A worm reducer turns the turret of a tablet press, and this case holds its gears, bearings and oil; 60 are needed a year. Measured from the machine base's top face and the vertical wheel axis, the wheel is 318 mm across and 46 wide at height 127, and its lower bearing (140 x 24) starts at height 20. The worm, 80 across and 100 long, lies along x at y = 186.55, height 127, in taper bearings of 72 mm outside diameter, with caps at x = ±155 on four M8 screws (94 mm circle). A lid with a 330 mm spigot and the upper bearing closes the case at height 188, on seven M8 screws: five on a 356 mm circle, at 20, 160, 215, 270 and 325° from the x axis, and two at (±74, 256). The base has M12 threads at (±170, -130) and (±205, 90) and 12 mm dowels at (±176, 77). Worm thrust is 6.5 kN, at peak 10 kN. Up to 0.9 kW of heat must leave, helped by a 180 mm fan on the worm shaft at x = 200. Drain and sight glass are G1/2.

The mesh depends on 186.55 mm between two crossed axes, so the case is one stiff piece with both axes bored in one set-up. Grey iron suits that, and full-mould casting needs no stored pattern for 60 a year. It is stress relieved before boring.

The walls are 12 mm. Inside, a 162 mm radius leaves 3 mm round the wheel. The worm is too big for its 72 mm bearing bores and must go in from above, so the room behind it is 18 mm deep: it slides back out of mesh and lifts out.

Five fins, 8 mm thick and 22 mm proud of the wall, run along the fan's stream. They are cut away round the two oil bosses. The sight glass sits at height 99, which puts the oil 12 mm up the worm. Four 20 mm thick feet take the screws, and two reamed holes take the dowels.

The part in CadQuery (millimetres):

```python
"""Gear case, about the wheel's axis; z = 0 lies 130 below the machine base's top face."""

import math
import cadquery as cq


def sin(angle):
    return math.sin(math.radians(angle))


def cos(angle):
    return math.cos(math.radians(angle))


def polar(radius, angle, about=(0, 0)):
    return about[0] + radius * cos(angle), about[1] + radius * sin(angle)


def bolt_circle(radius, count, start=0):
    return [polar(radius, start + 360 * k / count) for k in range(count)]


CLEAR = {3: 3.4, 4: 4.5, 5: 5.5, 6: 6.6, 8: 9, 10: 11, 12: 13.5, 16: 17.5, 20: 22}  # ISO 273
PITCH = {3: 0.5, 4: 0.7, 5: 0.8, 6: 1, 8: 1.25, 10: 1.5, 12: 1.75, 16: 2, 24: 3, 36: 4}
TIGHT = 0.02  # interference of a bearing's ring
PIPE_D = 20.955
LEAD_STEP = 1.5
BASE_TOP = 130
FOOT_T = 20
TAPER_BEARINGS = {30218: (90, 160, 32.5, 30, 26), 30216: (80, 140, 28.25, 26, 22), 30207: (35, 72, 18.25, 17, 15)}  # ISO 355: bore, outside, width, cone, cup
BALL_BEARINGS = {6212: (60, 110, 22), 6018: (90, 140, 24)}
MAIN_WORM = (5, 2, 70, 60)  # module, starts, worm's pitch diameter, wheel's teeth
MOTOR_H = 112
MOTOR_SEAT_T = 15
DRIVE_Z = BASE_TOP + MOTOR_SEAT_T + MOTOR_H
CASE_TOP = 318
CASE_END = 155
CASE_FEET = [(-170, -130), (170, -130), (-205, 90), (205, 90)]
CASE_DOWELS = [(-176, 77), (176, 77)]  # they set the wheel's axis in line with the turret's shaft
FIN_Z = (168, 192, 216, 240, 264)
FIN_T = 8
LID_SCREWS = [polar(178, angle) for angle in (20, 160, 215, 270, 325)] + [(-74, 256), (74, 256)]
CAP_SCREWS = bolt_circle(47, 4, 45)
HUB_FOOT = BASE_TOP + 20
OIL_PLUG_X = 186
OIL_PLUGS = [(0, BASE_TOP + 24), (0, DRIVE_Z - 28)]  # y, z
LID_PILOT = 330


def lead_angle(pair):
    module, starts, diameter, _ = pair
    return math.degrees(math.asin(module * starts / diameter))


def wheel_radius(pair):
    return pair[0] * pair[3] / cos(lead_angle(pair)) / 2


def centres(pair):
    return wheel_radius(pair) + pair[2] / 2


WORM_Y = centres(MAIN_WORM)


def level(z):
    return cq.Workplane("XY", origin=(0, 0, z))


def core_size(d):
    return round(d - PITCH[d] + 0.01, 1)


def tap(d, plane, points, depth):
    """A blind thread; its core hole goes three pitches deeper."""
    thread = cq.Workplane(plane).pushPoints(points).circle(d / 2).extrude(-depth)
    core = cq.Workplane(plane).pushPoints(points).circle(core_size(d) / 2).extrude(-depth - 3 * PITCH[d])
    return thread.union(core)


def bored(diameter, plane, depth):
    """A fit in a cored hole; a short step at its mouth leads the mate in."""
    fit = cq.Workplane(plane).circle(diameter / 2).extrude(-depth)
    return fit.union(cq.Workplane(plane).circle(diameter / 2 + LEAD_STEP).extrude(-LEAD_STEP))


def gear_case_outline(grow, z):
    """The round wheel chamber and the worm's box, blended where they meet."""
    wall, corner, neck = 162 + grow, 10 + grow, 36 - grow
    right_neck, left_neck = polar(198, 60), polar(198, 120)
    right_corner, left_corner = (53, WORM_Y + 48), (-53, WORM_Y + 48)
    return (
        level(z)
        .moveTo(*polar(corner, 90, left_corner))
        .threePointArc(polar(corner, 135, left_corner), polar(corner, 180, left_corner))
        .lineTo(*polar(neck, 0, left_neck))
        .threePointArc(polar(neck, -30, left_neck), polar(neck, -60, left_neck))
        .threePointArc((0, -wall), polar(wall, 60))
        .threePointArc(polar(neck, 210, right_neck), polar(neck, 180, right_neck))
        .lineTo(*polar(corner, 0, right_corner))
        .threePointArc(polar(corner, 45, right_corner), polar(corner, 90, right_corner))
        .close()
    )


def case_foot(foot):
    """A lug that narrows from the middle of the case to the foot's screw."""
    way = math.degrees(math.atan2(foot[1], foot[0]))
    spread = math.degrees(math.acos((80 - 20) / math.hypot(*foot)))
    return (
        level(BASE_TOP)
        .moveTo(*polar(80, way - spread))
        .lineTo(*polar(20, way - spread, foot))
        .threePointArc(polar(20, way, foot), polar(20, way + spread, foot))
        .lineTo(*polar(80, way + spread))
        .close()
        .extrude(FOOT_T + 2)
    )


def gear_case_casting():
    floor = BASE_TOP + 12
    case = gear_case_outline(12, BASE_TOP).extrude(CASE_TOP - BASE_TOP)
    case = case.union(gear_case_outline(27, CASE_TOP).extrude(-20))  # flange
    case = case.union(cq.Workplane("YZ", origin=(0, WORM_Y, DRIVE_Z)).circle(116 / 2).extrude(CASE_END, both=True))
    for foot in CASE_FEET:
        case = case.union(case_foot(foot))
    room = level(0).center(215, 0).rect(70, 60).extrude(FIN_T).edges("|Z").fillet(5)  # room for the oil plugs
    fin = gear_case_outline(34, 0).extrude(FIN_T).cut(room)
    for z in FIN_Z:
        case = case.union(fin.translate((0, 0, z)))
    case = case.union(cq.Workplane("YZ", origin=(OIL_PLUG_X, 0, 0)).pushPoints(OIL_PLUGS).circle(36 / 2).extrude(-26))
    case = case.cut(gear_case_outline(0, floor).extrude(CASE_TOP - floor).faces("<Z").edges().fillet(5))
    hub = (
        cq.Workplane("XZ")
        .polyline([(63, floor), (86, floor), (82, floor + 32), (63, floor + 32)])
        .close()
        .revolve(360, (0, 0, 0), (0, 1, 0))
    )
    return case.union(hub)


_, outside, width = BALL_BEARINGS[6018]
case = gear_case_casting()
case = case.cut(level(CASE_TOP).circle(LID_PILOT / 2).extrude(-7))
case = case.cut(bored(outside - TIGHT, cq.Plane(origin=(0, 0, HUB_FOOT + width)), width))
for side in (-1, 1):
    end = cq.Plane(origin=(side * CASE_END, WORM_Y, DRIVE_Z), xDir=(0, 1, 0), normal=(side, 0, 0))
    case = case.cut(bored(TAPER_BEARINGS[30207][1], end, CASE_END))
    case = case.cut(tap(8, end, CAP_SCREWS, 18))
case = case.cut(tap(8, cq.Plane(origin=(0, 0, CASE_TOP)), LID_SCREWS, 23))
case = case.cut(level(BASE_TOP).pushPoints(CASE_FEET).circle(CLEAR[12] / 2).extrude(FOOT_T))
case = case.cut(level(BASE_TOP + FOOT_T).pushPoints(CASE_FEET).circle(24 / 2).extrude(2))  # spot faces

# reamed dowel holes with their lead-in
dowel_hole = (
    cq.Workplane("XZ")
    .polyline([(0, 0), (7, 0), (6, 1), (6, 14), (0, 14)])
    .close()
    .revolve(360, (0, 0, 0), (0, 1, 0))
)
for x, y in CASE_DOWELS:
    case = case.cut(dowel_hole.translate((x, y, BASE_TOP)))

# drain and sight glass
case = case.cut(cq.Workplane("YZ", origin=(OIL_PLUG_X, 0, 0)).pushPoints(OIL_PLUGS).circle(PIPE_D / 2).extrude(-26))

result = case
```
